- Holds a crank on the square beam of a vacuum lifter, from behind.
- Datum: beam axis; y back, z up, pads flat.
- Beam: 50 square steel tube with R6 corners, painted.
- Crank: 18 thick, in front of the beam. Its jaw faces lie at y = -0.5 and reach z = ±43, with M8 threads 14 deep at z = ±33.
- The joint must carry 340 Nm of twist at proof without working loose.
- Everything here turns 90° with the beam, the back rising over the top. A fixed crossbar lies above, its underside at z = 63 from y = -10 to 10.
- Exposed to slurry; must come off for service.
- Quantity: 600 a year, two per lifter.

Clamping force decides this part. Two M8 screws at 20 Nm pull about 20 / (0.2 x 8 mm) = 12.5 kN each. Together they press with 25 kN on the tube's flat, 38 high between its corners, which would tip only at 25 kN x 19 mm = 475 Nm, against 340.

The same force bends the cap between its screws: 12.5 kN x (33 - 9.5) mm = 294 Nm. Behind the beam it is therefore 18 deep, giving 302 N/mm² in 18 mm S355 plate. At 14 deep it would be 500, above yield.

Only the middle has that depth. At the screws the back face steps forward to y = 39, because the heads must turn under the crossbar. They pass with about 2 mm to spare; 4 mm further back they would hit it.

The seat is 50.6 high for the painted tube, and the faces stop at y = 0.5, so the screws close on the beam and not on the crank. Laser cut, drilled 9 mm for the screws and powder coated, except under the screw heads and on the seat's flat, which are masked. At 12.5 kN the screws stretch only about 0.07 mm, and cap and tube give about as much again; if paint settles by 0.04 mm, the 475 Nm falls to 340. The paint on beam and crank still settles a little, and thread locker that has set would keep the screws from being drawn up after it. So they are first tightened dry to 20 Nm, and a day later taken out one at a time and tightened to 20 Nm again with thread locker. Wax, brushed on once they are tight, keeps slurry off the bare steel.

CAD program (build123d, mm):

```python
"""Crank cap."""

from functools import cache
from build123d import *

RIGHT = (1, 0, 0)
BACK = (0, 1, 0)
SIDES = (-1, 1)
CUT = Mode.SUBTRACT
CLEAR = {3: 3.4, 4: 4.5, 5: 5.5, 6: 6.6, 8: 9, 10: 11}
BEAM = 50
CLAMP_GAP = 0.5
BEAM_SEAT = BEAM + 0.6
CRANK_T = 18
CRANK_JAW = 43
CRANK_SCREW_Z = 33
CRANK_CAP_Y = 39


def seat(at, way, across=None):
    """A place whose z points along way."""
    return Plane(at, x_dir=across or (BACK if way[0] else RIGHT), z_dir=way).location


def outline(*points):
    """A face from corners (u, v) or (u, v, radius)."""
    with BuildSketch(mode=Mode.PRIVATE) as face:
        Polygon(*[p[:2] for p in points], align=None)
        for u, v, *radius in points:
            if radius:
                fillet(face.vertices().sort_by_distance((u, v, 0))[0], radius[0])
    return face.sketch


def prism(face, start, end, plane=Plane.XY, mode=Mode.ADD):
    extrude(plane.offset(start) * face, end - start, dir=plane.z_dir, mode=mode)


def boss(at, way, diameter, length, mode=Mode.ADD):
    with Locations(seat(at, way)):
        Cylinder(diameter / 2, length, align=(Align.CENTER, Align.CENTER, Align.MIN), mode=mode)


def drill(at, way, diameter, depth):
    boss(at, way, diameter, depth, CUT)


ALONG_X = Plane.YZ


@cache
def make_crank_cap():
    """Its screws are tightened to 20 Nm."""
    half, jaw, back = BEAM / 2, BEAM_SEAT / 2, CRANK_CAP_Y + 4
    with BuildPart() as part:
        prism(outline((CLAMP_GAP, -CRANK_JAW), (CRANK_CAP_Y, -CRANK_JAW), (CRANK_CAP_Y, -half), (back, 4 - half), (back, half - 4), (CRANK_CAP_Y, half),
                      (CRANK_CAP_Y, CRANK_JAW), (CLAMP_GAP, CRANK_JAW), (CLAMP_GAP, jaw), (half, jaw, 5), (half, -jaw, 5), (CLAMP_GAP, -jaw)), -CRANK_T / 2, CRANK_T / 2, ALONG_X)
        for s in SIDES:
            drill((0, 0, s * CRANK_SCREW_Z), BACK, CLEAR[8], CRANK_CAP_Y)
    return part.part


result = make_crank_cap()
```
